The front ball bearing of a small servo motor has to be locked in its housing from the front, in a way that can be tightened and undone. Taking the bearing's front face as zero, the housing has an M22 × 0.5 thread from 0.2 to 4.5 mm in front of it, and nothing may stand out of that; the bearing's outer ring is 19 mm across with a flat rim from 16.6 mm outward, its shields lie 0.15 mm below that rim, and a 9.5 mm collar turns with the shaft in the middle. The shaft pulls forward with up to 83 N, splashes can reach this end, and 50,000 are needed a year.

This is a ring with an outside thread, 3 mm thick, so it stays 1.5 mm below the housing's front. With its chamfers it engages 2.4 mm of thread, or 4.8 turns, which is ample for 83 N.

The 15 mm bore lets the rear face cover the whole rim of the bearing's outer ring and stay well clear of the turning collar. Three blind holes of 2 mm, 1.8 mm deep, take a pin spanner. In the plain ring only 0.4 mm would be left between hole and bore, so a boss round each hole reaches in and makes that 0.9 mm at the front and, with the boss's draft, 0.7 mm at the hole's floor. The opening is still 14 mm at the front, where it is narrowest.

Die casting in A380 forms the bosses and the three shallow pockets between them. Rim, thread and rear face are turned afterwards in one chucking, since so fine a thread can't be cast and the face must press squarely on the bearing, and the front is painted.

The part in CadQuery (millimetres):

```python
"""Bearing nut. Locks the front bearing's outer ring; a pin spanner goes into its three bosses. Its rear face lies on z = 0."""

import math
import cadquery as cq

NUT_D = 22
NUT_ID, NUT_T, NUT_EDGE, NUT_PINS, NUT_PIN_R, NUT_PIN_D, NUT_PIN_DEEP, NUT_BOSS_D = 15, 3, 0.3, (45, 165, 285), 8.9, 2, 1.8, 3.8
NUT_POCKET = (8.6, 9.9, 72, 1.2)  # inner radius, outer radius, span, depth


def polar(radius, angle):
    return radius * math.cos(math.radians(angle)), radius * math.sin(math.radians(angle))


def tan(angle):
    return math.tan(math.radians(angle))


def kidney(inner, outer, middle, span, z, inset=0, radius=0.6):
    """A curved pocket between two radii, about the angle middle."""
    half = span / 2 - math.degrees(inset / inner)
    a, b = inner + inset, outer - inset
    wire = (
        cq.Workplane("XY", origin=(0, 0, z))
        .moveTo(*polar(a, middle - half))
        .lineTo(*polar(b, middle - half))
        .threePointArc(polar(b, middle), polar(b, middle + half))
        .lineTo(*polar(a, middle + half))
        .threePointArc(polar(a, middle), polar(a, middle - half))
        .wire()
        .val()
    )
    return wire.fillet2D(radius - inset, wire.Vertices())


def nut_boss(angle):
    return (
        cq.Workplane("XY", origin=(*polar(NUT_PIN_R, angle), -NUT_T))
        .circle(NUT_BOSS_D / 2)
        .workplane(offset=NUT_T - 0.5)
        .circle((NUT_BOSS_D - 0.5) / 2)
        .loft(ruled=True)
    )


def nut_pocket(angle):
    inner, outer, span, deep = NUT_POCKET
    wires = [kidney(inner, outer, angle - 12 - span / 2, span, z, (z + NUT_T) * tan(10)) for z in (-NUT_T, deep - NUT_T)]
    return cq.Workplane(obj=cq.Solid.makeLoft(wires, True))


NUT_RIM = [(NUT_D / 2 - NUT_EDGE, -NUT_T), (NUT_D / 2, NUT_EDGE - NUT_T), (NUT_D / 2, -NUT_EDGE), (NUT_D / 2 - NUT_EDGE, 0)]

nut = (
    cq.Workplane("XZ")
    .polyline([(NUT_ID / 2, -NUT_T), *NUT_RIM, (NUT_ID / 2 + NUT_EDGE, 0)])
    .close()
    .revolve(360, (0, 0, 0), (0, 1, 0))
)

boss_limit = cq.Workplane("XY").circle((NUT_D - 1) / 2).extrude(-NUT_T)
for angle in NUT_PINS:
    nut = nut.union(nut_boss(angle).intersect(boss_limit))
for angle in NUT_PINS:
    nut = nut.cut(nut_pocket(angle))

pin_holes = (
    cq.Workplane("XY", origin=(0, 0, -NUT_T))
    .pushPoints([polar(NUT_PIN_R, angle) for angle in NUT_PINS])
    .circle(NUT_PIN_D / 2)
    .extrude(NUT_PIN_DEEP)
)

result = nut.cut(pin_holes)
```
